This is the visible outside of a powered compartment door on a delivery robot. One piece must fit the lower right opening and, turned over, the upper left. Datum: robot's middle on the floor, lower right door shut, front toward -y.

- Flush with the cabinet: front at y = -207, side at x = 232, corner R58.
- Opening: lower edge z = 292, rear edge y = -169, R23 between them. The door above begins at z = 551.75, the door beside at x = -0.75. Even gaps of 1.5 mm.
- An inner panel carries hinge and link. It spans x = 3.5 to 173 and z = 296.4 to 547.4, bears on the skin's inside at y = -204, and has ribs back to y = -188. The skin must locate it and hide its edges.
- 100 N down on the free upper edge of the open door.
- 4,000 a year.

The skin has to match a painted cabinet in shape and gloss, and carry load only together with its inner panel. Moulded ABS, 3 mm thick and painted, suits both.

It wraps most of the R58 corner and ends at y = -170.5, so the front shows no joint at the corner. Its lower rear corner has R21.5, concentric with the opening's R23, which keeps the gap at 1.5 mm all round.

Rims 2.5 mm thick run along the free, lower and upper edges. They reach 20 mm back from the face, enough to hide the panel's ribs, and three of them locate the panel for bonding. Skin and panel then form a shallow box, which is far stiffer than either sheet under a hand on the edge. From the hinge region outward the rims are 12 mm deep.

Edges have 0.6 degrees of draft toward the front, so the piece leaves the mould without slides. The gate lies in the edge that meets the neighbouring door.

The part in FreeCAD (millimetres):

```python
"""Door skin A."""

import math
import FreeCAD as App
import Part
from FreeCAD import Vector

WALL, THIN = 3, 2.5  # walls of large and of small mouldings
HALF, FACE_Y, CORNER = 232, -207, 58
MID_Z = 551  # the upper bay is the lower one turned over about this height
SILL_Z = 292  # lower edge of the door opening
JAMB_Y = -169
JAMB_R = 23
DOOR_GAP, DOOR = 1.5, 20
HINGE_AT = (147, -185)


def tan(angle):
    return math.tan(math.radians(angle))


def prism(points, direction):
    """The polygon through the points, extruded along the direction."""
    return Part.Face(Part.makePolygon(points + points[:1])).extrude(direction)


DOOR_Z = (SILL_Z + DOOR_GAP, MID_Z - DOOR_GAP / 2)


def door_plan(inset=0):
    x, y = HALF - inset, FACE_Y + inset
    block = Part.makeBox(x + 20, -y, MID_Z - SILL_Z + 20, Vector(-20, y, SILL_Z - 10))
    corner = [e for e in block.Edges if math.hypot(e.CenterOfMass.x - x, e.CenterOfMass.y - y) < 1e-3]
    return block.makeFillet(CORNER - inset, corner)


DOOR_STEP_Y = JAMB_Y - JAMB_R - 1  # where the door's round corner begins


def door_side():
    """The door seen from the side: it wraps the corner, and its round lower corner follows the jamb's at an even gap."""
    low, edge = DOOR_Z[0], JAMB_Y - DOOR_GAP
    profile = [(-230, low - 2), (DOOR_STEP_Y, low - 2), (DOOR_STEP_Y, low + 0.4), (edge, low + 1.8), (edge, DOOR_Z[1] + 2), (-230, DOOR_Z[1] + 2)]
    side = prism([Vector(-10, y, z) for y, z in profile], Vector(270, 0, 0))
    corner = [e for e in side.Edges if math.hypot(e.CenterOfMass.y - edge, e.CenterOfMass.z - low - 1.8) < 1e-3]
    return side.makeFillet(JAMB_R - DOOR_GAP, corner)


def door_rim_cut():
    """The rims are 20 deep, and step down to 12 from the hinge on."""
    profile = [(-10, FACE_Y + DOOR), (HINGE_AT[0] - 20, FACE_Y + DOOR), (HINGE_AT[0] - 14, FACE_Y + 12), (260, FACE_Y + 12), (260, 0), (-10, 0)]
    return prism([Vector(x, y, SILL_Z - 5) for x, y in profile], Vector(0, 0, MID_Z - SILL_Z + 10))


def door_prism(start, inset):
    """The door's outline drawn from y = start to just past its face, narrowing by the draft."""
    end = FACE_Y - 1
    wires = []
    for y, d in ((start, inset), (end, inset + (start - end) * tan(0.6))):
        x0, x1 = DOOR_GAP / 2 + d, HALF + 20 - d
        z0, z1 = DOOR_Z[0] + d, DOOR_Z[1] - d
        wires.append(Part.makePolygon([Vector(x0, y, z0), Vector(x1, y, z0), Vector(x1, y, z1), Vector(x0, y, z1), Vector(x0, y, z0)]))
    return Part.makeLoft(wires, True, True)


def make_door_skin_a():
    skin = door_plan().common(door_prism(JAMB_Y + 1, -0.2))
    skin = skin.common(door_side())
    inside = door_plan(WALL)
    skin = skin.cut(inside.common(door_prism(JAMB_Y + 2, THIN - 0.2)))
    skin = skin.cut(inside.common(door_rim_cut()))
    return skin.removeSplitter()


result = make_door_skin_a()
Part.show(result)
```
